To lock a milling machine's knee at its height, this pin is pressed against the column's hardened and ground way, which it must not mark. It slides in a 10 mm bore of the knee, square to the way and 68 mm deep from it; a steel wedge pin 8.4 across, with a flat 45 degree end, comes in at right angles and meets the bore's axis 65 mm from the way. The user puts up to 100 N on a handle 100 mm out, whose M10 screw then pushes the wedge with about 10,000 N mm / (0.2 x 10 mm) = 5,000 N, among oil and chips, and 300 pins are needed a year.

The pin must turn a sideways push of up to 5,000 N into pressure on a ground way without marking it. Brass is softer than the hardened iron, so the pin takes the wear. It is turned to 9.95 mm, which slides in the 10 mm bore, and its flat end presses the way with at most 5,000 / 78 mm2 = 64 N/mm2. The other end is milled flat at 45 degrees to match the wedge: flat on flat spreads the load and keeps the pin from turning, and the slope is far too steep to jam when the screw is slackened. From the middle of that face to the flat end it measures 65. The slope is cut off 2.5 past its middle. Carried on to a sharp point, the pin would be 70 long and would not fit the 68 mm bore; blunt, it is 67.5.

The model, in build123d:

```python
"""Knee plunger."""

from build123d import *

RUN = 0.05  # play of a running fit, off the shaft
ADD = Mode.ADD


def square_to(axis, w):
    return {"X": Plane.YZ.offset(w), "Y": Plane.XZ.offset(-w), "Z": Plane.XY.offset(w)}[axis]


def rod(axis, d, start, end, at=(0, 0), mode=ADD):
    with Locations(square_to(axis, (start + end) / 2).location * Pos(*at)):
        Cylinder(d / 2, abs(end - start), mode=mode)


KNEE_PLUNGER_SIZE = (10 - RUN, 65)
WEDGE_TIP = 2.5


def make_wedge_pin(d, length):
    """The origin is the middle of its 45 degree face, which looks toward +x."""
    with BuildPart() as pin:
        rod("Z", d, -WEDGE_TIP, length)
        split(bisect_by=Plane((0, 0, 0), z_dir=(-1, 0, 1)))
    return pin.part


result = make_wedge_pin(*KNEE_PLUNGER_SIZE)
```
